- Keeps the outer edge of a rubber track belt's upper run in line.
- Datum: the flat seat on the track frame, and the line through two M4 threaded holes in it, 13 mm apart.
- The belt's edge runs 2 mm outward of the seat. Its inner surface is 12 mm above the screw line, the tips of its lugs 29.5 mm above. Its inner teeth come down to 9.7 mm above the line.
- The belt moves lengthwise both ways at up to 9 m/min and rubs sideways in turns. Stones get between.
- A plastic cover leaves a pocket 30.4 mm wide and 9 mm deep, measured outward from the seat. At its top, level with the belt's inner surface, it opens through a gap 29.6 mm wide.
- Wet, muddy, never repainted.
- 6,000 a year.

It gets rubbed bright and hit by stones, so paint or zinc wouldn't last. I use 420 stainless, 1.5 mm thick, laser-cut and bent soft, then hardened to spring temper so it gives and comes back.

The foot is 25 × 10 mm with two 4.5 mm holes. Above it a joggled neck steps the blade 3 mm outward, which puts its face 1 mm from the belt's edge.

The belt's inner teeth come down to 9.7 mm above the screws, and the joggle ends below them. It is bent 60 degrees with inside radii of 1.5 mm, starts 5.2 mm above the screws and ends at 9.5 mm. Bent 45 degrees with radii of 2.3 mm, from 5.5 mm, it would end at 11 mm. Its upper bend would then be only 2.6 mm out at the tips of the teeth, 0.4 mm short of the blade's face, and the teeth would touch it before the belt touched the blade. The neck's side edges are straight, so a tooth could catch on them: they are rounded 0.5 mm toward the belt, while the blank is still flat.

The blade runs from 12 to 35.5 mm above the screws: it starts level with the belt's inner surface and ends 6 mm beyond the lug tips, so a lug can't climb over it. Its flat is 17 mm wide. Both side edges are bent 35 degrees away from the belt, because lugs arrive from either direction and would catch on a straight edge. Over these wings it is about 29 mm wide and fits the gap in the cover.

The model, in CadQuery:

```python
"""Guide tab."""

from math import cos, radians, sin
import cadquery as cq

CLEAR = {3: 3.4, 4: 4.5, 5: 5.5, 6: 6.6, 8: 9}
TAB_T, TAB_R, TAB_JOGGLE, TAB_FLARE = 1.5, 2.3, 60, 35
JOGGLE_R, NECK_EDGE_R = 1.5, 0.5  # a tight joggle, to end below the belt's inner teeth
TAB_FOOT_W, TAB_FOOT_H, TAB_NECK, TAB_FLAT, TAB_WING, TAB_SCREWS, TAB_BEND_Y = 25, 10, 16, 17, 4.5, 13, 5.2
TAB_OFFSET = 3
TAB_BLADE = (12, 35.5)


def joggle_straight(rise):
    """The flat between the two bends of a joggle."""
    return (rise - (2 * JOGGLE_R + TAB_T) * (1 - cos(radians(TAB_JOGGLE)))) / sin(radians(TAB_JOGGLE))


def tab_foot():
    return (
        cq.Workplane("XY")
        .rect(TAB_FOOT_W, TAB_FOOT_H)
        .extrude(TAB_T)
        .edges("|Z")
        .fillet(2)
        .faces(">Z")
        .workplane()
        .rarray(TAB_SCREWS, 1, 2, 1)
        .hole(CLEAR[4])
    )


def on_bend(centre, radius, angle):
    """The point at an angle from the foot of a bend; a negative radius starts at its top."""
    return centre[0] + radius * sin(radians(angle)), centre[1] - radius * cos(radians(angle))


rise = TAB_OFFSET
blade = TAB_BLADE
flare = TAB_FLARE

joggle_end = (
    TAB_BEND_Y
    + (2 * JOGGLE_R + TAB_T) * sin(radians(TAB_JOGGLE))
    + joggle_straight(rise) * cos(radians(TAB_JOGGLE))
)
up = (TAB_BEND_Y, TAB_T + JOGGLE_R)
back = (joggle_end, rise - JOGGLE_R)
outer = JOGGLE_R + TAB_T

neck = (
    cq.Workplane("YZ", origin=(-TAB_NECK / 2, 0, 0))
    .moveTo(TAB_FOOT_H / 2, 0)
    .lineTo(TAB_BEND_Y, 0)
    .threePointArc(on_bend(up, outer, TAB_JOGGLE / 2), on_bend(up, outer, TAB_JOGGLE))
    .lineTo(*on_bend(back, -JOGGLE_R, TAB_JOGGLE))
    .threePointArc(on_bend(back, -JOGGLE_R, TAB_JOGGLE / 2), (joggle_end, rise))
    .lineTo(blade[0], rise)
    .lineTo(blade[0], rise + TAB_T)
    .lineTo(joggle_end, rise + TAB_T)
    .threePointArc(on_bend(back, -outer, TAB_JOGGLE / 2), on_bend(back, -outer, TAB_JOGGLE))
    .lineTo(*on_bend(up, JOGGLE_R, TAB_JOGGLE))
    .threePointArc(on_bend(up, JOGGLE_R, TAB_JOGGLE / 2), (TAB_BEND_Y, TAB_T))
    .lineTo(TAB_FOOT_H / 2, TAB_T)
    .close()
    .extrude(TAB_NECK)
)
# Both side edges toward the belt; the fillet runs on round the bends
edge_y = (joggle_end + blade[0]) / 2
neck = neck.edges(
    cq.selectors.NearestToPointSelector((-TAB_NECK / 2, edge_y, rise))
    + cq.selectors.NearestToPointSelector((TAB_NECK / 2, edge_y, rise))
).fillet(NECK_EDGE_R)

bend = (TAB_FLAT / 2, rise + TAB_T + TAB_R)
wing = (TAB_WING * cos(radians(flare)), TAB_WING * sin(radians(flare)))
guide = (
    cq.Workplane("XZ", origin=(0, blade[0], 0))
    .moveTo(0, rise)
    .lineTo(TAB_FLAT / 2, rise)
    .threePointArc(on_bend(bend, TAB_R + TAB_T, flare / 2), on_bend(bend, TAB_R + TAB_T, flare))
    .line(*wing)
    .line(-TAB_T * sin(radians(flare)), TAB_T * cos(radians(flare)))
    .lineTo(*on_bend(bend, TAB_R, flare))
    .threePointArc(on_bend(bend, TAB_R, flare / 2), (TAB_FLAT / 2, rise + TAB_T))
    .lineTo(0, rise + TAB_T)
    .close()
    .extrude(-(blade[1] - blade[0]))
    .mirror("YZ", union=True)
)

result = tab_foot().union(neck).union(guide)
```
